- A spray boom is slid into its hangers under a drone. This part sets how far it goes in and which way up it sits, so that the nozzle hangs plumb every time.
- Datum: boom axis at the front hanger's front face; x runs aft, into the hanger.
- Boom: aluminium tube, 26 mm outside, 1 mm wall, running through. It must not be weakened.
- Nozzle: carried in front by two thinner round tubes that telescope out of the boom. Clamped collars hold them; while a collar is open, they can twist.
- Hanger: 8 mm thick, 26.1 mm bore, with a level slit 2.5 mm wide from the bore out to the right. A screw closes the slit a little onto the tube.
- Load: the jet pushes the boom aft with up to 25 N.
- Nozzle within 2° of plumb.
- Wet, 0 to 50 °C. 60 a year.

The hanger's slit already gives a direction, so a small key can set the roll and a ring can set the depth. Both are one sintered PA12 piece, which needs no tool.

The ring is 10 mm long, 32 mm outside, and bonded to the tube through a 26.3 mm bore. No hole is drilled in the boom. The jet pushes the ring against the hanger, so in flight the bond carries at most 25 N.

The key reaches 4 mm into the slit. It is 1.9 mm wide, 0.3 mm free on each side, so it still enters when the slit has closed a little. At its radius of about 14.6 mm that play is 1.2° of roll each way from the middle, but 2.3° from one side of the slit to the other, more than the 2° allowed. So at every fitting, and whenever the nozzle is set, the boom must be turned until the key touches the top of the slit, and held there while the hanger's screw is tightened. The play then drops out, and the 2° are left for setting the nozzle. The key holds only the 26 mm tube, so whenever a collar has been opened, the nozzle must be set plumb again with a level before the collar is clamped, while the drone itself stands level from side to side. It starts 0.6 mm clear of the tube and has a chamfered end to find the slit.

The model, in build123d:

```python
"""Boom stop. Bonded on the main tube: it stops on the front hanger, and its key enters the slit, so that the nozzle hangs plumb"""

from build123d import *

PRINT_BOND = 0.3  # play of the tube in a printed bore, on the diameter; also the key's gap on each side in the slit
LEAD_IN = 0.5
BOOM_DS = (26, 22, 18)
COLLAR_WALL = 3
SLIT_W = 2.5
STOP_L = 10
STOP_KEY_L = 4
X = Vector(1, 0, 0)
ON_FACE = (Align.CENTER, Align.CENTER, Align.MIN)


def facing(at, along):
    return Location(Plane(at, z_dir=along))


def boss(d, at, along, length, mode=Mode.ADD):
    with Locations(facing(at, along)):
        Cylinder(d / 2, length, align=ON_FACE, mode=mode)


def hole(d, at, along, depth):
    boss(d, at, along, depth, Mode.SUBTRACT)


def lead_in(d, at, along, size=LEAD_IN):
    with Locations(facing(at, along)):
        Cone(d / 2 + size, d / 2, size, align=ON_FACE, mode=Mode.SUBTRACT)


def socket(d, at, along, depth, lead=LEAD_IN):
    hole(d, at, along, depth)
    lead_in(d, at, along, lead)


def through_socket(d, at, along, length, lead=LEAD_IN):
    for way in (along, -along):
        socket(d, Vector(at) - way * (length / 2), way, length, lead)


def block(xs, ys, zs, mode=Mode.ADD):
    with Locations((sum(xs) / 2, sum(ys) / 2, sum(zs) / 2)):
        Box(*(abs(b - a) for a, b in (xs, ys, zs)), mode=mode)


def both(half):
    return -half, half


outside = BOOM_DS[0] + 2 * COLLAR_WALL
with BuildPart() as part:
    boss(outside, (0, 0, 0), -X, STOP_L)
    block((-1, STOP_KEY_L), (BOOM_DS[0] / 2 + 2 * PRINT_BOND, outside / 2 - PRINT_BOND), both(SLIT_W / 2 - PRINT_BOND))
    chamfer(part.faces().sort_by(Axis.X)[-1].edges(), LEAD_IN)
    through_socket(BOOM_DS[0] + PRINT_BOND, (-STOP_L / 2, 0, 0), X, STOP_L, PRINT_BOND)

result = part.part
```
